- The output shaft of a walking toy's gearbox. It drives two cranks, one at each end, half a turn apart. Both cranks come from one mould, and the second is fitted turned end for end.
- Datum: x along the shaft from its middle.
- Cranks: D-shaped bores for a 4.5 mm shaft, from x = ±23 to ±31.6, with the flat 1.5 mm from the axis. They are pressed on, with 4.42 mm across the round of the bore, run in the gear case and carry the shaft. Each crank's pin lies a quarter turn round from its flat.
- Clutch plate: pressed on, 5.22 mm bore, from x = −1 to 7.3. It must not shift toward −x.
- Output gear: runs free, 5.15 mm bore, x = 8.1 to 13.7.
- A spring of 6.4 mm inner diameter sits between that gear and the crank at x = 23. It pushes the gear on to the plate with 13 N, and 15 N as the clutch jumps.
- Plate, gear and spring all go on from the +x end.
- Torque up to 0.15 N m.
- 100,000 a year, greased, indoors.

At 100,000 a year I head this from steel wire. Turning would cut a whole bar down to make one 8 mm collar.

The order of fitting sets the steps. From the +x end the shaft is 4.5 mm for the crank, 5 mm for the gear, 5.3 mm for the clutch plate, and then comes the collar. Each part slides freely over the steps before its own: the plate's 5.22 mm bore passes 5 mm and only grips at the seat. The collar is 1.5 mm thick, from x = −2.5 to −1, and takes the spring's push through the plate.

Both ends have a flat 1.5 mm from the axis, on the same side. As one crank is turned end for end, that alone sets the pins half a turn apart, with no fixture on the line. The press seats are knurled last.

Strength is no worry. Taken as a 3.75 mm round, the flatted end sees 150 × 16/(π × 3.75³) = 14 MPa.

CAD program (build123d, mm):

```python
"""Crank shaft. It is drawn along z, from its middle; +z here is the brief's +x."""

import math
from build123d import *

def rect(u0, u1, v0, v1, r=0):
    return [(u0, v0, r), (u1, v0, r), (u1, v1, r), (u0, v1, r)]


WALL = 2
DRAFT = 1  # degrees
CLUTCH_X = (5.3, 7.3)
CLUTCH_HUB_X = -1
CRANK_X = (23, 29.6, 33.6)
SHAFT_D, SHAFT_END_D, SHAFT_SEAT_D, SHAFT_L = 5, 4.5, 5.3, 2 * (CRANK_X[2] - WALL)
SHAFT_FLAT = 1.5  # from the axis; one flat at each end sets the cranks half a turn apart
PIN_COLLAR = 3
COLLAR_T = 1.5


def spot(axis, u, v, h):
    """The point at h along an axis; u and v are the two other coordinates in their order."""
    return Vector(*{"X": (h, u, v), "Y": (u, h, v), "Z": (u, v, h)}[axis])


def corners(outline):
    """For each corner (u, v, radius): its place, its radius, and the ways back and on."""
    points = [Vector(p[0], p[1]) for p in outline]
    return [(p, o[2] if len(o) > 2 else 0, (a - p).normalized(), (b - p).normalized())
            for a, p, b, o in zip(points[-1:] + points, points, points[1:] + points[:1], outline)]


def inset(outline, by):
    sense = math.copysign(1, sum(a[0] * b[1] - b[0] * a[1] for a, b in zip(outline, outline[1:] + outline[:1])))
    out = []
    for p, r, back, on in corners(outline):
        turn = sense * on.cross(back).Z
        q = p + (back + on) * (by / turn)
        out.append((q.X, q.Y, max(r - math.copysign(1, turn) * by, 0.2) if r else 0))
    return out


def loop(axis, outline, h):
    ends, edges = [], []
    for p, r, back, on in corners(outline):
        half = math.radians(back.get_angle(on)) / 2
        arc = (p + back * (r / math.tan(half)), p + (back + on).normalized() * (r / math.sin(half) - r), p + on * (r / math.tan(half)))
        ends.append([spot(axis, q.X, q.Y, h) for q in (arc if r else (p,))])
    for this, following in zip(ends, ends[1:] + ends[:1]):
        if len(this) > 1:
            edges.append(Edge.make_three_point_arc(*this))
        if (this[-1] - following[0]).length > 1e-5:
            edges.append(Edge.make_line(this[-1], following[0]))
    return Wire(edges)


def prism(axis, outline, h0, h1, draft=DRAFT):
    """An outline at h0, extruded to h1 and narrowing by the draft."""
    if not draft:
        return Solid.extrude(Face(loop(axis, outline, h0)), spot(axis, 0, 0, h1 - h0))
    end = inset(outline, abs(h1 - h0) * math.tan(math.radians(draft)))
    if any(r for _, _, r in end):
        return Solid.make_loft([loop(axis, outline, h0), loop(axis, end, h1)], ruled=True)
    near, far = ([spot(axis, *p[:2], h) for p in o] for o, h in ((outline, h0), (end, h1)))
    flanks = [(near[k - 1], near[k], far[k], far[k - 1]) for k in range(len(near))]
    return Solid(Shell([Face(Wire.make_polygon(points)) for points in (near, far, *flanks)]))


def turned(axis, at, profile):
    """A closed profile of (radius, h, corner radius), revolved about the axis through at."""
    flat = Face(loop("Y", profile, 0))
    return Plane(spot(axis, *at, 0), x_dir=spot(axis, 0.6, 0.8, 0), z_dir=spot(axis, 0, 0, 1)) * Solid.revolve(flat, 360, Axis.Z)


def stepped(length, *steps):
    """The profile of a headed pin, about its middle. steps: a diameter and where it ends, and so on; the last diameter runs to the end."""
    ends, chamfer = [-length / 2, *steps[1::2], length / 2], 0.3
    (r0, z0), *side, (r1, z1) = [(d / 2, z) for d, span in zip(steps[::2], zip(ends, ends[1:])) for z in span]
    return [(0, z0), (r0 - chamfer, z0), (r0, z0 + chamfer), *side, (r1, z1 - chamfer), (r1 - chamfer, z1), (0, z1)]


def shaft_profile():
    """The clutch plate stops on its collar. Each step passes freely through the bores that sit further in."""
    return stepped(SHAFT_L, SHAFT_END_D, -CRANK_X[0], SHAFT_D, CLUTCH_HUB_X - COLLAR_T, SHAFT_D + PIN_COLLAR, CLUTCH_HUB_X, SHAFT_SEAT_D, CLUTCH_X[1], SHAFT_D, CRANK_X[0], SHAFT_END_D)


def past_flat(z0, z1, less=0):
    return prism("Z", rect(-SHAFT_D, SHAFT_D, SHAFT_FLAT - less, SHAFT_D), z0, z1, 0)


with BuildPart() as shaft:
    add(turned("Z", (0, 0), shaft_profile()))
    add([past_flat(s * CRANK_X[0], s * SHAFT_L / 2) for s in (-1, 1)], mode=Mode.SUBTRACT)

result = shaft.part
```
